Three rods tilt the swashplate of an unmanned helicopter. The aft rod also keeps the plate's fixed ring from turning with the rotor, so its lower end may swing in one plane only. This part joins that end to the servo's horn.

- Datum: the hinge axis, a shoulder screw of 4 mm diameter with 10 mm between horn and screw head.
- Rod: M4, in line with the datum and square to it. It ends 8 mm from the axis, and its thread is 14 mm long. A lock nut 2 mm thick must fit on the thread.
- Guide: 57 mm above the datum, at mid travel, the rod slides in a slotted guide that keeps it from leaning sideways.
- Load: 560 N push and pull when the servo stalls, reversing once a rotor turn.
- Free play shows up in the blades' pitch, so keep it to tenths of a millimetre, without greasing.
- Ten a year; outdoors.

A ball joint would let the rod twist, so this end is a plain hinge that uses the whole width on offer. The eye is 9.8 mm thick in the 10 mm gap: 0.1 mm of play on each side.

It is milled from 7075-T6, 9 mm wide. The reamed 5.5 mm cross hole takes two wrapped plain bushes, which run dry on the 4 mm shoulder. Beside the hole 1.75 mm is left on each side, and 560 / (2 × 1.75 × 9.8) gives 16 MPa. That is low enough for a load that reverses with every turn.

The stainless screw is not strong enough if only the horn's one arm holds it. Then 560 N at 5 mm bends it with 2800 N mm: 446 MPa in the 4 mm shoulder, and more in its thinner M3 thread, which will crack under such a load. So the horn's designer is asked for a second arm, 6 mm thick, on the eye's other side, joined to the present one at the hub and 10 mm away from it. The screw is to have a shoulder 18 mm long that passes through this arm and the eye and 2 mm into a reamed seat in the present arm, so that the 4 mm of M3 thread behind it only keeps the screw in. Held at both ends, the shoulder bears 560 × 10 / 8 = 700 N mm, or 111 MPa, and the eye fits between the arms as it is. It must not fly on the one-armed horn.

The rod's end of the eye lies 19 mm from the axis. So 11 mm of thread sits inside, and the lock nut ends at 21 mm, just short of the thread's end at 22. The M4 hole is threaded for 12 mm and its drill stops about 1.5 mm short of the cross hole.

The part in build123d (millimetres):

```python
"""Drag eye. The aft push rod's lower end, hinged on the servo's horn"""

import math
from build123d import *

BALL_REACH = 5
LINK_REACH = 17
ROD_D = 4
LEVER_PLAY = 0.1
PIVOT_D = 4
BUSH_D = {4: 5.5, 6: 8, 10: 12}  # ISO 3547 wrapped bushes: the housing's bore
PITCH = {3: 0.5, 4: 0.7, 5: 0.8, 6: 1, 8: 1.25, 10: 1.5, 12: 1.75}
TAP_DRILL = {3: 2.5, 4: 3.3, 5: 4.2, 6: 5, 8: 6.8, 10: 8.5}
Y = Vector(0, 1, 0)
Z = Vector(0, 0, 1)
ON_BASE = (Align.CENTER, Align.CENTER, Align.MIN)


def aim(at, way, across=None):
    """The place at a point whose z runs along way."""
    return Plane(origin=at, x_dir=across, z_dir=way).location


def outline(points, r=0, plane=Plane.XY):
    """A polygon with its corners rounded."""
    with BuildSketch(plane) as sketch:
        with BuildLine():
            Polyline(*points, close=True)
        make_face()
        if r:
            fillet(sketch.vertices(), r)
    return sketch.sketch


def holes(d, depth, spots, way=-Z):
    with Locations(*[aim(spot, way) for spot in spots]):
        Cylinder(d / 2, depth, align=ON_BASE, mode=Mode.SUBTRACT)


def tapped(d, depth, spots, way=-Z):
    """Blind threads, drilled three pitches deeper."""
    drilled, r = depth + 3 * PITCH[d], TAP_DRILL[d] / 2
    holes(d, depth, spots, way)
    holes(2 * r, drilled, spots, way)
    with Locations(*[aim(Vector(spot) + way * drilled, way) for spot in spots]):
        Cone(r, 0, r * math.tan(math.radians(20)), align=ON_BASE, mode=Mode.SUBTRACT)


def rectangle(us, vs, r=0, plane=Plane.XY):
    return outline([(us[0], vs[0]), (us[1], vs[0]), (us[1], vs[1]), (us[0], vs[1])], r, plane)


with BuildPart() as eye:
    extrude(rectangle((-4.5, 4.5), (-4.5, LINK_REACH + 2), 2, Plane.XZ), BALL_REACH - LEVER_PLAY, both=True)
    holes(BUSH_D[PIVOT_D], 2 * BALL_REACH, [(0, -BALL_REACH, 0)], Y)
    tapped(ROD_D, 12, [(0, 0, LINK_REACH + 2)])

result = eye.part
```
